Between the base of a guide robot and its shoulder runs a band, dark at front and rear, with a short column at each corner. Design the column. It is in full view, should look like a round, ribbed pillar, and holds one end of an infrared window.

Origin: the column's axis on the deck. The deck has a 4.5 mm hole there for an M4 screw from below. The base's outer faces lie 37 mm away on two sides and meet at R28. The shoulder's edge begins at height 41.

The window is 4 mm thick and comes in radially from one side. Its end tab is 32 mm high from the deck and starts 28 mm from the axis, reaching 6 mm further in. It weighs under 0.1 kg and must go in from above or below, not be glued.

No other load: the shoulder has its own supports. Wiped with disinfectant. 240 a year.

A fluted column with a blind slot and a hollow core would need a costly mould for 240 a year. I print it in PA12 from powder, which needs no draft and no supports, and paint it black.

It is 56 mm across, so its side meets the window where the tab begins, and 37 mm high, 4 mm short of the shoulder. Twelve flutes 1.5 mm deep give the ribbed look.

The slot is 4.4 mm wide, 6.3 deep and 32.3 high, open at the bottom. The post is lowered over the window's tab and holds it with a few tenths of play.

From below I hollow the core to a 19 mm radius, which saves powder and leaves 2.7 mm of wall behind the slot. A 3 mm roof closes the top. A 12 mm boss on a 3 mm rib stands in the middle, with a 5 mm hole, 10 deep, for a heat-set M4 insert.

The model, in CadQuery:

```python
"""Corner post. Fluted; its slot holds one end of a band window."""

import cadquery as cq

INSERT_D = 5
CORNER_POST_D = 56
CORNER_POST_H = 37
FLUTES = 12
BAND_T = 4
BAND_TAB = (6, 32)
BAND_PLAY = 0.4
STANDING = (True, True, False)

r = CORNER_POST_D / 2

flutes = (
    cq.Workplane("XY")
    .polarArray(r + 6.5, 180 / FLUTES, 360, FLUTES)
    .circle(8)
    .extrude(CORNER_POST_H)
)

pocket = (
    cq.Workplane("XY")
    .circle(r - BAND_TAB[0] - 3)
    .circle(6)
    .extrude(CORNER_POST_H - 3)
    .cut(cq.Workplane("XY").box(2 * r, 3, CORNER_POST_H - 3, centered=STANDING))
)

slot = (
    cq.Workplane("XY", origin=(-r, 0, 0))
    .box(2 * (BAND_TAB[0] + 0.3), BAND_T + BAND_PLAY, BAND_TAB[1] + 0.3, centered=STANDING)
)

bore = cq.Workplane("XY").circle(INSERT_D / 2).extrude(10)

result = (
    cq.Workplane("XY")
    .circle(r)
    .extrude(CORNER_POST_H)
    .cut(flutes)
    .cut(pocket)
    .cut(slot)
    .cut(bore)
)
```
